At the ankle of a leg exoskeleton a flat aluminium bar swings between two metal discs. One thin part on each side must keep the metals apart and the bar upright.

- Discs: 46 mm across, held 6.3 mm apart. The bar is 5 mm thick and 20 mm wide, with an end rounded about the axle.
- A bush of 11 mm outside diameter stands 0.5 mm out of each face of the bar.
- Two 8 mm pins join the discs, 16.1 mm from the axle. Seen with the leg upright, they lie 10° below the horizontal on one side and 20° below it on the other.
- The bar can swing through 90° in all and may be tilted sideways with up to 9 N m.
- The part must not turn with the bar. Dry, no lubrication.
- Twenty a year.

The gap settles the thickness: 6.3 − 5 leaves 1.3 mm, so two foils of 0.5 mm leave 0.3 mm of play in all. Acetal slides on anodised aluminium without grease and comes as foil, which a laser cuts without any tool.

The outline is the discs' full 46 mm. From the bar's rounded end to the disc's rim is 33 mm, so 9 N m presses with at least 270 N at the edges; a smaller foil would shorten that lever and raise the force.

The centre hole is 11.6 mm, clear of the bush, so the foil lies round the bush's end and not under it. Two 8.3 mm holes fit over the pins and keep the foil still while the bar swings. At least 2.7 mm of rim stays outside them. The same foil serves both faces of the bar and both legs.

The part in build123d (millimetres):

```python
"""Ankle shim."""

import math
from build123d import *

TOE_UP = 40
TOE_DOWN = 50
BAR_NECK = 20
AXLE_D = 8
BUSH_D = 11
SHIM_T, SHIM_PLAY = 0.5, 0.3  # acetal between bar and disc takes the 9 N m that tilts the bar, before its bush cocks
STOP_OFF = (BAR_NECK + AXLE_D) / 2
ANKLE_STOP_ALONG = 8
ANKLE_D = 46


def sind(angle):
    return math.sin(math.radians(angle))


def cosd(angle):
    return math.cos(math.radians(angle))


def turned(point, angle):
    """A point of a plane, turned about the origin."""
    return point[0] * cosd(angle) - point[1] * sind(angle), point[0] * sind(angle) + point[1] * cosd(angle)


def beside_axle(point, lean):
    """A stop pin that meets a bar when this leans back by so many degrees."""
    return turned(point, -lean)


ANKLE_STOPS = [beside_axle((-STOP_OFF, ANKLE_STOP_ALONG), -TOE_UP), beside_axle((STOP_OFF, ANKLE_STOP_ALONG), TOE_DOWN)]


def drilled(points, d, depth=40, plane=Plane.XY):
    """Holes of one size, square to a plane and to this depth on both sides of it."""
    with Locations(plane), Locations(*points):
        Cylinder(d / 2, 2 * depth, mode=Mode.SUBTRACT)


outline = Circle(ANKLE_D / 2)
axles = [(0, 0)]
pins = ANKLE_STOPS

with BuildPart() as foil:
    extrude(outline, SHIM_T / 2, both=True)
    drilled(axles, BUSH_D + 2 * SHIM_PLAY)
    drilled(pins, AXLE_D + SHIM_PLAY)

result = foil.part
```
